When a rate table is pinned level, a spring-loaded pin of 4.97 mm, its tip chamfered 0.5 mm, enters a part under the table's edge. The pin runs square to that edge, 12.5 mm below the table's underside, and its tip travels from 5.2 mm outside the edge to 0.8 mm inside it. The sleeve that guides the pin ends 5 mm outside the edge, the yoke's arm stands 6 mm outside it, and the table must swing past both. Two M3 threads in the underside lie 5 mm in from the edge, 7 mm to either side of the pin's axis. The part must allow for small errors in the pin's place, since it is set at assembly. The pin can bring 85 N sideways if the motor pushes against it, and it will be used many times a day. We need 60 a year.

At the table's edge the pin would be only 0.8 mm deep. So the block stands 4 mm out beyond it, which gives 4.8 mm of engagement and leaves 1 mm to the pin's sleeve. Less the chamfers of hole and pin, 3.3 mm bears, and 85 N over 5 x 3.3 mm is about 5 MPa.

It is milled from a 15 x 22 x 21 mm block of 304, a bare steel that stands up to the pin. The hole is reamed to 5 mm right through, with a 1 mm chamfer at the mouth to catch a pin that arrives slightly off.

The two M3 screws come from below through 3.4 mm holes. Their 0.2 mm of room each way lets the block settle on the pin along the table's edge before they are tightened. It can't move up or down, so the pin's height is set at the pin's own bracket, whose M4 screws have 0.25 mm of room up and down. The heads are sunk 7 mm, and about 1.8 mm of steel remains between each counterbore and the pin's hole. The upright edges are chamfered 1.5 mm.

The part in FreeCAD (millimetres):

```python
"""Pitch seat, in its place under the level table.

The origin is the middle of the table's top face, and z points up: the table's edge is at x = -125, its underside at z = -14.
AXIS_Z and PLUNGER_Z alone are heights above the bench.
"""

import FreeCAD as App
import Part
from FreeCAD import Vector

CLEAR = {2: 2.4, 3: 3.4, 4: 4.5, 5: 5.5, 6: 6.6}  # ISO 273 medium
COUNTERBORE = {3: 6, 4: 7.5, 5: 9.5}
AXIS_Z = 291
LOCK_PIN = 5
LOCK_LEAD_IN = 1
TABLE_T = 14
DROP = 33
PLUNGER_Y = -91.5
PLUNGER_Z = 231.5
EL_SEAT = (15, 22)
EL_SEAT_H = 21
EL_SEAT_FACE = 129
EL_SEAT_SINK = 7
EL_SEAT_SCREWS = [(-120, PLUNGER_Y - 7), (-120, PLUNGER_Y + 7)]
EL_SEAT_PIN = Vector(-EL_SEAT_FACE, PLUNGER_Y, PLUNGER_Z - AXIS_Z + DROP)
INWARD = Vector(1, 0, 0)
UP = Vector(0, 0, 1)


def drilled(shape, place, direction, d, depth):
    return shape.cut(Part.makeCylinder(d / 2, depth, place, direction))


def counterbored(shape, place, direction, m, sink, depth):
    shape = drilled(shape, place, direction, COUNTERBORE[m], sink)
    return drilled(shape, place, direction, CLEAR[m], depth)


def bevelled(shape, place, direction, d, size):
    """The chamfer at the mouth of a hole."""
    return shape.cut(Part.makeCone(d / 2 + size, d / 2, size, place, direction))


seat = Part.makeBox(
    *EL_SEAT, EL_SEAT_H,
    Vector(-EL_SEAT_FACE, PLUNGER_Y - EL_SEAT[1] / 2, -TABLE_T - EL_SEAT_H),
)
seat = seat.makeChamfer(1.5, [e for e in seat.Edges if e.BoundBox.ZLength > EL_SEAT_H / 2])
for x, y in EL_SEAT_SCREWS:
    seat = counterbored(seat, Vector(x, y, -TABLE_T - EL_SEAT_H), UP, 3, EL_SEAT_SINK, EL_SEAT_H)
seat = drilled(seat, EL_SEAT_PIN, INWARD, LOCK_PIN, EL_SEAT[0])
seat = bevelled(seat, EL_SEAT_PIN, INWARD, LOCK_PIN, LOCK_LEAD_IN)

result = seat
Part.show(result)
```
